Each of the two cam shafts in our automaton ends in a plate that faces the viewer. It does no work. It should look like a cam and make the turning easy to see from across a room, at 30 turns a minute.

The shaft ends in a 5 mm beech neck, 3.6 mm long, with one flat 2.2 mm from the axis. Behind the neck is an 8 mm shoulder; a sliding follower passes 1.5 mm behind the shoulder's face and must not be touched.

Guide plates hang down to 25 mm above the axis, in the same layer. The second shaft is 54 mm to the side, with an identical plate turning the other way.

It goes on by hand, without glue, and carries only its own weight. 10,000 a year.

A plain disc would hardly seem to turn, so this one has a round base with a single steep lobe to one side. It is laser-cut from 3 mm plywood, which leaves 0.6 mm of the neck showing.

The base has a radius of 14.5 mm and sits 1 mm below the axis. The lobe has a radius of 8 mm, centred 14.5 mm across and 7 mm up, with hollow blends between the two. It reaches 24.1 mm from the axis, which clears the guide plates by 0.9 mm. Two such plates 54 mm apart can't meet at any angle. A notch 4.5 mm wide in the top edge gives the eye a second mark to follow.

The bore is tight only on narrow ribs, so a thumb can press it on, and its flat stops the plate from slipping round. The shaft's shoulder sets the gap to the follower.

CAD program (OpenSCAD, mm):

```openscad
// Front heart. A cheek in front of the eccentric; the shoulder of the shaft's neck keeps it off the follower.

$fn = 96;

PLY = 3;
// a pressed bore is this much under its dowel across its crush ribs, and this much over it between them
BORE_PRESS = 0.1;
RELIEF = 0.1;
RIBS = 4;
RIB_W = 0.7;
RIB_R = 2;
THIN_SHAFT = 5;
HEART_KEY = 2.2;  // from the bore's axis to its flat
HEART_NOTCH = [-3, 1.5, 9, 15];  // left, right, bottom, top

// the heart's outline
base_r = 14.5;
drop = 1;
lobe_at = [14.5, 7];
lobe_r = 8;
blend_r = 8;


function polar(r, angle) = r * [cos(angle), sin(angle)];

// Points along an arc, without its last one: the next arc begins there.
function arc(centre, r, start, sweep) =
    let (steps = ceil($fn * abs(sweep) / 360))
    [for (i = [0 : steps - 1]) centre + polar(r, start + sweep * i / steps)];


module patch(left, right, bottom, top) {
    translate([left, bottom])
        square([right - left, top - bottom]);
}


// A bore that a thumb presses on: only its crush ribs are tight, and the key's flat fits size for size.
module tight_bore(dowel, key, rib = RIB_W) {
    difference() {
        union() {
            difference() {
                circle(d = dowel + RELIEF);
                for (i = [0 : RIBS - 1])
                    rotate(i * 360 / RIBS)
                        translate([dowel / 2, 0])
                            square([dowel / 2, rib], center = true);
            }
            circle(d = dowel - BORE_PRESS);
        }
        translate([key, -dowel])
            square([dowel, 2 * dowel]);
        translate([key + RIB_R - BORE_PRESS / 2, 0])
            circle(RIB_R);
    }
}


// A base circle and a round lobe, with a hollow blend on each side.
module lobed_outline(base_r, drop, lobe_at, lobe_r, blend_r) {
    base_at = [0, -drop];
    span = norm(lobe_at - base_at);
    way = atan2(lobe_at[1] + drop, lobe_at[0]);
    to_base = base_r + blend_r;
    to_lobe = lobe_r + blend_r;
    at_base = acos((span^2 + to_base^2 - to_lobe^2) / (2 * span * to_base));
    at_lobe = 180 - acos((span^2 + to_lobe^2 - to_base^2) / (2 * span * to_lobe));

    polygon(concat(
        arc(base_at, base_r, way + at_base, 360 - 2 * at_base),
        arc(base_at + polar(to_base, way - at_base), blend_r,
            way - at_base + 180, at_base - at_lobe),
        arc(lobe_at, lobe_r, way - at_lobe, 2 * at_lobe),
        arc(base_at + polar(to_base, way + at_base), blend_r,
            way + at_lobe + 180, at_base - at_lobe)
    ));
}


module heart() {
    linear_extrude(PLY)
        difference() {
            lobed_outline(base_r, drop, lobe_at, lobe_r, blend_r);
            patch(HEART_NOTCH[0], HEART_NOTCH[1], HEART_NOTCH[2], HEART_NOTCH[3]);
            tight_bore(THIN_SHAFT, HEART_KEY);
        }
}

heart();
```
